Right half of a toy dinosaur's skull, which turns 20° each way on the neck.

Datum: neck axis and neck top; x rearward, y right from the middle plane, z up; mm.
- Neck: collar 18 across, 3.2 high, with a 16 x 1.5 friction ring at z 1.5, squeezed to 1.17; above it a flange 22 across, 3.2 thick, with a lug 6.4 wide reaching 14 forward.
- Left half: screws at (x, z) -73, 13; -53, 18; -2, 19, in 4.6 bosses with 1 mm spigots.
- Tooth row: 1.6 tabs on the left half's 2.2 pegs, at -64, 9 and -40, 9.
- Jaw: axis -6.5, -13; hub 16.2 across to y 26.5, then a 5 peg with a 1.5 ring, and a 20 cap at y 30.2. Stop lug: radius 6.5, 2.4 wide, 50° long, its middle from 264° to 280° (0° rearward, 90° up).
- Eye: 23 x 10 with a 1.4 flange, at -32.5, 22.7, y 16, tilted 7° with its rear end up; 3 mm lamp behind.
- Crown cover: screws at -13, 16 and 0, 9.
- Load: 360 N from the stop lug. 60,000 a year.

Most of what this half holds either lies on the seam or enters from the side, so the mould opens sideways. ABS with 2 mm walls and 1.5° draft takes all the bosses in one shot.

A shelf 2.6 mm thick grips the neck under its flange. Its bore of 18.34 mm squeezes the friction ring, and an upright rib meets the neck's lug at 20°.

Screws enter from this side, through tubes 7.8 mm across whose seats lie 3.5 mm from the seam. Short screws then do, although the head is some 60 mm wide. Sockets take the spigots and pegs of the left half and so line up the two.

At the jaw a raised ear, from y 26.8 to 30, holds a 5.3 mm bore, a ring seat 1.8 mm deep and the slot for the stop lug. The eye's flange rests in a pocket at y 16; a funnel there leads the lamp in as the head closes. The gate sits on a flat on top, which the crown covers.

The part in FreeCAD (millimetres):

```python
"""Head right. The origin lies 62 behind the neck's axis and 162 below the neck's top; the half is built toward -y, and mirrored to the right at the end."""

import math
import FreeCAD as App
import Part
from FreeCAD import Vector

WALL = 2  # shells
DRAFT, PIN_DRAFT = 1.5, 0.7  # degrees: outer walls; bosses, ribs and cores
FAR = 70  # beyond every shell
CLEAR_D = 2.4
BOSS_D, WELL_D, TUBE_D = 4.6, 4.8, 7.8
SPIGOT, SEAT_W = 1, 3.5
PEG_D, PEG_L, PEG_BOSS_D = 2.2, 3, 4.3
TAB_GAP = 2
STOP_SPAN, STOP_PLAY = 50, 0.3  # stop lugs: degrees long; room to either side in their slots
RING_SQUEEZED = 1.17
NECK_X = -62
NECK_TURN = 20
NECK_Z, NECK_BEARING = 162, 3  # the head's bulkhead
NECK_RING, NECK_FLANGE, NECK_LUG = 16, (11, 3.2), (14, 3.2)  # flange: radius, thick; lug: reach, half width
HEAD = [(-148, 177, 6.5, 176, 7.5, 169.5, 9, 163.5, 0.1, 0.2), (-140, 186, 8.5, 184, 11.5, 166.5, 13.5, 162, 0.06, 0.14), (-131, 188.5, 12, 186.5, 16.5, 164, 18.5, 158, 0, 0),
        (-120, 189.5, 14.5, 187.5, 19.7, 166.5, 21.7, 161.5, 0, 0), (-108, 191, 16.5, 188.5, 23.5, 168, 24.8, 160, 0, 0), (-93, 194, 18, 192, 27.7, 162, 28.5, 151.5, 0, 0),
        (-76, 195, 19, 192, 29, 160, 29.5, 150.5, 0, 0), (-62, 190, 17, 187, 28.8, 160, 29.3, 144, -0.1, -0.05), (-50, 180, 13, 177, 23, 160, 23.5, 140, -0.32, -0.15)]
HEAD_HEM = 149  # the lower edge behind the jaw's hinge
HEAD_FLAT = 194.2
CHEEK = [(-116, 164.6, 164, 162.8, 162.2, 24), (-111, 170, 167.8, 162.6, 161.3, 26.5), (-105.5, 173.2, 168, 161.3, 159.8, 28.5), (-98.5, 170.6, 168, 158.8, 155.6, 31),
         (-91, 171, 168.5, 154.2, 152, 32), (-77.5, 171.8, 169.8, 153.8, 151.6, 32.3), (-72, 161, 160, 158.5, 157.5, 31.5)]
CHEEK_BEVEL = 2.2
EYE_AT, EYE_TILT, EYE_W = (-94.5, 184.7), 7, 16
EYE = [(-11.5, 0, 0.8), (-5, 5), (5, 5), (11.5, 0, 0.8), (5, -5), (-5, -5)]
EYE_FLANGE = 1.4
EYE_LAMP_BORE = 3.3
HEAD_SCREWS, CROWN_SCREWS, CROWN_SEAT_W = [(-135, 175), (-115, 180), (-64, 181)], [(-75, 178), (-62, 171)], 16
CROWN_FLOOR = 1.2  # under the heads of the crown's screws
JAW_HINGE, JAW_CLOSES = (-68.5, 149), 16
EAR_R = 10
EAR_W = (26.8, 30)
JAW_HUB_R = 8.1
JAW_PEG_D = 5
JAW_STOP, JAW_STOP_AT, JAW_RING_SEAT = (6.5, 2.4), 280, 1.8  # the lug's radius and width, its angle, the ring's depth
JAW_HUB_ROOM = 0.7  # round the hub in the head, so that the scar of its gate runs free
PALATE_TABS = [(-126, 171), (-102, 171)]
SIDE = App.Placement(Vector(0, 0, 0), App.Rotation(Vector(1, 0, 0), 90))  # u along x, v along z, height toward the left


def slope(degrees):
    return math.tan(math.radians(degrees))


def curve(loop, closed=False):
    """A smooth line inside a polygon of (point, r): r rounds that corner tightly, 0 as widely as it can."""
    poles = []
    for k, (p, r) in enumerate(loop):
        legs = [loop[k - 1][0] - p, loop[(k + 1) % len(loop)][0] - p]
        before, after = (p + leg * min(2 * r / leg.Length, 0.45) for leg in legs)
        poles += [before, p, after] if r else [p]
    if closed:
        middle = (poles[0] + poles[-1]) / 2
        poles = [middle, *poles, middle]
    count = len(poles)
    spline = Part.BSplineCurve()
    spline.buildFromPolesMultsKnots(poles, [3] + [1] * (count - 3) + [3], [float(k) for k in range(count - 1)], False, 2)
    return spline.toShape()


def facing(loop):
    return sum(((a[0] - loop[0][0]).cross(b[0] - loop[0][0]) for a, b in zip(loop, loop[1:])), Vector()).normalize()


def inward(loop, closed):
    """For each corner of a flat polygon, the move that takes its sides in by 1."""
    normal, points = facing(loop), [p for p, _ in loop]
    sides = [normal.cross((b - a).normalize()) for a, b in zip(points, points[1:] + points[:1])]
    moves = [(a + b) / max(1 + a.dot(b), 0.05) for a, b in zip(sides[-1:] + sides, sides)]
    if not closed:
        chord = (points[-1] - points[0]).normalize()
        moves[0], moves[-1] = chord / chord.dot(sides[0]), chord / chord.dot(sides[-2])
    return moves


def ring(outline, height, inset=0.0, at=SIDE):
    """An outline of (u, v) or (u, v, r) at that height, drawn in by inset."""
    loop = [(at.multVec(Vector(p[0], p[1], height)), p[2] if len(p) > 2 else 0) for p in outline]
    return [(p + move * inset, r) for (p, r), move in zip(loop, inward(loop, True))]


def outward(solid):
    """The solid, with its faces turned outward."""
    if solid.Volume < 0:
        solid.reverse()
    return solid


def sewn(faces):
    skin = Part.Compound(faces)
    skin.sewShape()
    return outward(Part.Solid(skin.Shells[0]))


def through(rows):
    """A row as a function of 0 to 1, on curves that pass through the given rows and never overshoot them."""
    steps = [math.dist(a, b) for a, b in zip(rows, rows[1:])]
    rates = [[(v - u) / h for u, v in zip(a, b)] for a, b, h in zip(rows, rows[1:], steps)]
    slopes = [rates[0], *([2 * p * q / (p + q) if p * q > 0 else 0 for p, q in zip(a, b)] for a, b in zip(rates, rates[1:])), rates[-1]]
    starts = [sum(steps[:k]) for k in range(len(steps) + 1)]

    def row(share):
        k = sum(start <= share * starts[-1] for start in starts[1:-1])
        t, h = (share * starts[-1] - starts[k]) / steps[k], steps[k]
        return [(1 + 2 * t) * (1 - t) ** 2 * a + t * (1 - t) ** 2 * h * p + t * t * (3 - 2 * t) * b + t * t * (t - 1) * h * q
                for a, b, p, q in zip(rows[k], rows[k + 1], slopes[k], slopes[k + 1])]
    return row


def stations(count, first=0.0, last=1.0):
    """Where a loft takes its sections: evenly, and closer at both ends, which keeps them from rippling."""
    fine = [0, 0.25, 0.5]
    return [first + (last - first) * s / count for s in (*fine, *range(1, count), *(count - s for s in fine[::-1]))]


def hull(rows, section, wall, ends, count=20):
    """A body lofted through arches, section(*row), and shut across their feet. wall moves its skin in (below 0: out).
    ends: the radius of each end's edge."""
    row, tiny = through(rows), 0.002

    def cut_at(share):
        loop, a, b = (section(*row(share + d)) for d in (0, -tiny, tiny))
        normal = facing(loop)
        rises = [abs((q[0] - p[0]).dot(normal)) for p, q in zip(a, b)]
        runs = [(q[0] - p[0]) / rise for p, q, rise in zip(a, b, rises)]
        moved = [(p + move * (wall * math.hypot(1, 1.8 * math.tanh(run.dot(move) / move.Length / 1.8))), r) for (p, r), move, run in zip(loop, inward(loop, False), runs)]
        return moved, runs, sum(rises) / len(rises) / (2 * tiny)

    edges = [max(radius - wall, 0.4) for radius in ends]
    past = [radius - wall - edge for radius, edge in zip(ends, edges)]
    span = -past[0] / cut_at(0)[2], 1 + past[1] / cut_at(1)[2]
    bands = [[cut_at(share)[0] for share in stations(count, *span)]]
    for share, way, edge in zip(span, (-1, 1), edges):
        last, runs, _ = cut_at(share)
        ahead = [[(p + run * (way * edge * f), r) for (p, r), run in zip(last, runs)] for f in (0.7, 1)]
        nose = [[(p + ((loop[0][0] + loop[-1][0]) / 2 - p).normalize() * (edge * f), r) for p, r in loop] for loop, f in zip(ahead, (0.3, 1))]
        bands = [[*nose[::-1], last], *bands] if way < 0 else [*bands, [last, *nose]]
    skins = [Part.makeLoft([Part.Wire([curve(loop)]) for loop in band], False, False, False, 8).Faces[0] for band in bands]

    def rail(skin, band, side):
        """The skin's edge along one foot of its arches."""
        first, last = band[0][side][0], band[-1][side][0]

        def miss(edge):
            a, b = edge.valueAt(edge.FirstParameter), edge.valueAt(edge.LastParameter)
            return min((a - first).Length + (b - last).Length, (a - last).Length + (b - first).Length)
        return min(skin.Edges, key=miss)

    tops, feet = ([rail(skin, band, side) for skin, band in zip(skins, bands)] for side in (0, -1))
    mouths = [bands[0][0], bands[-1][-1]]
    chords = [Part.makeLine(loop[0][0], loop[-1][0]) for loop in mouths]
    floor = Part.Face(Part.Wire([chords[0], *feet, chords[1], *tops[::-1]]))
    return sewn([*skins, floor, *(Part.Face(Part.Wire([curve(loop), chord])) for loop, chord in zip(mouths, chords))])


def turned(profile, at=SIDE, centre=(0, 0)):
    """A round body from (radius, height) points, standing on that plane."""
    points = [at.multVec(Vector(centre[0], centre[1] + r, h)) for r, h in profile]
    origin, axis = at.multVec(Vector(centre[0], centre[1], 0)), at.Rotation.multVec(Vector(0, 0, 1))
    return outward(Part.Face(Part.makePolygon(points, True)).revolve(origin, axis, 360))


def post(centre, d, base, top, draft=PIN_DRAFT, at=SIDE):
    """A round post or pin, d across at base; it grows toward top by the draft (below 0: it shrinks)."""
    return turned([(0, base), (d / 2, base), (d / 2 + abs(top - base) * slope(draft), top), (0, top)], at, centre)


def block(outline, base, top, draft=PIN_DRAFT, at=SIDE):
    """A sharp-cornered outline at base; it grows toward top by the draft (below 0: it shrinks)."""
    loops = [[p for p, _ in ring(outline, h, -abs(h - base) * slope(draft), at)] for h in (base, top)]
    sides = [[loops[0][k - 1], loops[0][k], loops[1][k], loops[1][k - 1]] for k in range(len(outline))]
    return sewn([Part.Face(Part.makePolygon(points, True)) for points in (*loops, *sides)])


def box(u0, u1, v0, v1):
    return [(u0, v0), (u1, v0), (u1, v1), (u0, v1)]


def polar(centre, r, degrees):
    return centre[0] + r * math.cos(math.radians(degrees)), centre[1] + r * math.sin(math.radians(degrees))


def well(at, face, seat, far, d=WELL_D, plane=SIDE):
    """A well from seat out to far, and the screw's hole through its floor to face."""
    way = math.copysign(1, far - seat)
    return turned([(0, face - way * 2), (CLEAR_D / 2, face - way * 2), (CLEAR_D / 2, seat), (d / 2, seat), (d / 2 + abs(far - seat) * slope(PIN_DRAFT), far), (0, far)], plane, at)


def closing(screws, pegs):
    """What joins two half shells: what stands in the room, and the holes.
    The screws go in through wells of the right half. A peg is (x, z, gap); a tab of another piece hangs on it in the gap."""
    inside, holes = [], []
    for at in screws:
        inside += [post(at, TUBE_D, 0, FAR)]
        holes += [post(at, BOSS_D + 0.25, -1, SPIGOT, -3), well(at, SPIGOT, SEAT_W, FAR)]
    for *at, gap in pegs:
        inside += [post(at, PEG_BOSS_D, gap / 2, FAR, 0.55)]
        holes += [post(at, PEG_D + 0.1, -1, gap / 2 + PEG_L + 1, 0)]
    return inside, holes


def sector(centre, r, wide, first, last, base, top, draft):
    """Part of a flat ring, from one angle to the other; it widens toward top by the draft (below 0: it narrows)."""
    corners = [SIDE.multVec(Vector(*polar(centre, r + way * (wide / 2 + abs(h - base) * slope(draft)), first), h)) for way, h in ((-1, base), (1, base), (1, top), (-1, top))]
    return outward(Part.Face(Part.makePolygon(corners, True)).revolve(SIDE.multVec(Vector(centre[0], centre[1], 0)), Vector(0, -1, 0), last - first))


def stop_slot(centre, r, wide, first, last, base, top):
    """The slot in which a stop lug runs from one angle to the other."""
    return sector(centre, r, wide + 2 * STOP_PLAY, first - STOP_SPAN / 2 - 0.3, last + STOP_SPAN / 2 + 0.3, base, top, PIN_DRAFT)


EYE_PLANE = App.Placement(Vector(EYE_AT[0], 0, EYE_AT[1]), App.Rotation(Vector(0, -1, 0), EYE_TILT) * SIDE.Rotation)


def head_section(x, top, w1, z1, w2, z2, w3, z3, sweep, lean):
    corners = [(0, top, 0), (w1, z1, 2), ((w1 + w2) / 2 + 1.2, (z1 + z2) / 2, 0), (w2, z2, 0.6), (w3, z2 - 1.5, 0.6), (w3, z3, 0.4), (0, z3 - w3 * slope(DRAFT), 0)]
    return [(Vector(x + sweep * w + lean * (z - 165), -w, z), r) for w, z, r in corners]


def head_body(wall=0.0):
    """The skull; any body within or around it runs on below the lip."""
    return hull([(*row[:7], row[7] - 5 * bool(wall), *row[8:]) for row in HEAD], head_section, wall, (1.5, 5), 20)


def cheek(wall=0.0):
    """A faceted plate, bevelled all round; with wall, the pocket behind it."""
    def section(x, top, upper, lower, bottom, w):
        corners = [(12, top + 0.6 - wall), (w - CHEEK_BEVEL - wall, top - wall), (w - wall, upper - wall / 2), (w - wall, lower + wall / 2), (w - CHEEK_BEVEL - wall, bottom + wall), (12, bottom - 0.5 + wall)]
        lean = (x - CHEEK[4][0]) / (CHEEK[-1][0] - CHEEK[0][0]) * slope(15)
        return Part.makePolygon([Vector(x + (w - across) * lean, -across, z) for across, z in corners], True)
    return outward(Part.makeLoft([section(*row) for row in (CHEEK[2:-1] if wall else CHEEK)], True, True))


def eye_outline(grow, base, top, draft):
    """The eye's outline, wider by grow at base; it grows toward top by the draft. Its seam runs along the middle of the upper side."""
    outline = EYE[2:] + EYE[:2]
    loops = [curve(ring(outline, h, -grow - abs(h - base) * slope(draft), EYE_PLANE), True) for h in (base, top)]
    return sewn([Part.makeRuledSurface(*loops), *(Part.Face(Part.Wire([loop])) for loop in loops)])


def head_half():
    room = head_body(WALL).fuse(cheek(WALL))
    inside, holes = closing(HEAD_SCREWS, [(*at, TAB_GAP) for at in PALATE_TABS])
    inside += [block(box(NECK_X - NECK_LUG[0] - 2, -35, NECK_Z + 0.2, NECK_Z + NECK_BEARING - 0.2), 0, 40, 0.55)]
    inside += [eye_outline(EYE_FLANGE + 1.5, EYE_W - WALL, 40, 1), *(post(at, TUBE_D, CROWN_SEAT_W - CROWN_FLOOR, FAR) for at in CROWN_SCREWS)]
    # the neck's lug meets this rib when the head has turned its full angle
    x, w = polar(polar((NECK_X, 0), NECK_LUG[0], 180 - NECK_TURN), NECK_LUG[1], 90 - NECK_TURN)
    inside += [block(box(x - 1.2, x + 1.2, NECK_Z + 1, NECK_Z + NECK_BEARING + NECK_FLANGE[1]), w + 0.03, 40, 0.55)]
    inside += [turned([(0, EAR_W[0]), (EAR_R + 2, EAR_W[0]), (EAR_R + 6, EAR_W[1] + 2), (0, EAR_W[1] + 2)], SIDE, JAW_HINGE)]  # blends the ear into the wall
    r, floor = EYE_LAMP_BORE / 2, EYE_W - WALL
    holes += [turned([(0, floor - 0.2), (r + 1, floor - 0.2), (r, floor + 0.8), (r, 20), (0, 20)], SIDE, EYE_AT)]  # leads the eye's lamp in as the head closes
    holes += [well(at, CROWN_SEAT_W - CROWN_FLOOR, CROWN_SEAT_W, 40, BOSS_D + 0.4) for at in CROWN_SCREWS]

    # the ear: a full disc outside, and above the hem also the wall behind the hinge; its seam lies within the cheek
    hem = block(box(JAW_HINGE[0] - 2, -30, 125, HEAD_HEM + 0.5), -1, 40, -1)
    behind = block(box(JAW_HINGE[0] + 2, -30, 125, 170), 0, 40, -1).cut(hem)
    ear = post(JAW_HINGE, 2 * EAR_R, EAR_W[1], 15, DRAFT).rotated(Vector(JAW_HINGE[0], 0, JAW_HINGE[1]), Vector(0, -1, 0), 50)
    ear = ear.common(behind.fuse(post(JAW_HINGE, 3 * EAR_R, EAR_W[0], 40, 0)))

    half = head_body().fuse(cheek())
    half = half.cut(hem)
    half = half.cut(block(box(-110, -50, HEAD_FLAT, 200), -1, 20, 1))
    half = half.fuse(ear)
    half = half.cut(room.cut(inside))
    half = half.cut(post(JAW_HINGE, 2 * (JAW_HUB_R + JAW_HUB_ROOM), EAR_W[0], 14, 1))
    half = half.cut(post(JAW_HINGE, 2 * EAR_R + 0.4, EAR_W[1], 40, 1))
    half = half.cut(eye_outline(EYE_FLANGE + 0.15, EYE_W, 35, 1))
    half = half.cut(holes)
    half = half.cut(post((NECK_X, 0), NECK_RING + 2 * RING_SQUEEZED, NECK_Z - 1, NECK_Z + NECK_BEARING + 1, 0, App.Placement()))
    half = half.cut([post(JAW_HINGE, JAW_PEG_D + 0.3, 25, 35, 0), post(JAW_HINGE, JAW_PEG_D + 2 * RING_SQUEEZED, EAR_W[1] - JAW_RING_SEAT, 35, 0)])
    half = half.cut(stop_slot(JAW_HINGE, *JAW_STOP, JAW_STOP_AT - JAW_CLOSES, JAW_STOP_AT, EAR_W[0] - 0.5, 35))
    return half.removeSplitter()


shape = head_half()

result = shape.mirror(Vector(0, 0, 0), Vector(0, 1, 0))
Part.show(result)
```
